- Joins a robot's front bumper moulding and its two side mouldings into one stiff body that slides 7 mm on guides. 4,000 a year.
- Datum: x from the centre, y rearward from the drive axle, z from the floor.
- Screw bosses for 3.9 mm thread-forming screws, all at z 152. Front tips lie at y -198, x ±46 and ±138. Side tips lie at x ±200, y -120 and -55.
- At the front it must pass between other bosses, which leaves z 131 to 183.
- Load: a 100 N sideways knock at the rearmost side screw.
- The maker's sheet and plate come in gauge and inch thicknesses.

The knock sets the section. From the rearmost screw to the front leg is 143 mm, so 100 N bends the bar with 14.3 N m. A strip 36 mm high and 4.76 mm thick (3/16 inch) has 119 mm³ left at a screw hole. That gives 120 MPa, within what 5052-H32 bears without yielding.

Aluminium keeps the moving bumper light: the bar weighs about 0.3 kg, where steel of this size would weigh nearly three times that.

It is one laser-cut strip with four 45 degree bends. The bevelled corners keep it inside the rounded bumper, and each bend stays gentle, with a 5 mm inside radius. The height of 36 mm fits between the neighbouring bosses. Eight holes of 4.5 mm are cut with the outline, so their spacing along each leg does not depend on drilling. The bar lies hidden and is left bare.

The part in CadQuery (millimetres):

```python
"""Bumper bar."""

import cadquery as cq

THICK, THICK_BEND = 4.76, 5  # 3/16 inch plate
CLEAR = {2: 2.4, 3: 3.4, 4: 4.5, 5: 5.5, 6: 6.6, 10: 11}  # ISO 273 clearance holes
BAR_Y, BAR_X, BAR_Z, BAR_H, BAR_FRONT, BAR_SIDE = -198, 200, 152, 36, (138, 46, -46, -138), (-120, -55)

r = THICK + THICK_BEND
bar = [
    (160, BAR_Y),
    (BAR_X, BAR_Y + BAR_X - 160),
    (BAR_X, 0),
    (-BAR_X, 0),
    (-BAR_X, BAR_Y + BAR_X - 160),
    (-160, BAR_Y),
]
level = cq.Workplane("XY", origin=(0, 0, BAR_Z - BAR_H / 2))

inside = level.polyline(bar).close().offset2D(-THICK).extrude(BAR_H).edges("|Z").fillet(THICK_BEND)
strip = level.polyline(bar).close().extrude(BAR_H).edges("|Z").fillet(r).cut(inside)

# Cuts off all that lies beyond the ends of the sides
strip = strip.cut(
    cq.Workplane("XY", origin=(0, BAR_SIDE[1] + 10, BAR_Z)).box(
        3 * BAR_X, BAR_X, 2 * BAR_H, centered=(True, False, True)
    )
)

front_holes = (
    cq.Workplane("XZ", origin=(0, BAR_Y, BAR_Z))
    .pushPoints([(x, 0) for x in BAR_FRONT])
    .circle(CLEAR[4] / 2)
    .extrude(-THICK)
)
side_holes = (
    cq.Workplane("YZ", origin=(-BAR_X, 0, BAR_Z))
    .pushPoints([(y, 0) for y in BAR_SIDE])
    .circle(CLEAR[4] / 2)
    .extrude(2 * BAR_X)
)

result = strip.cut(front_holes).cut(side_holes)
```
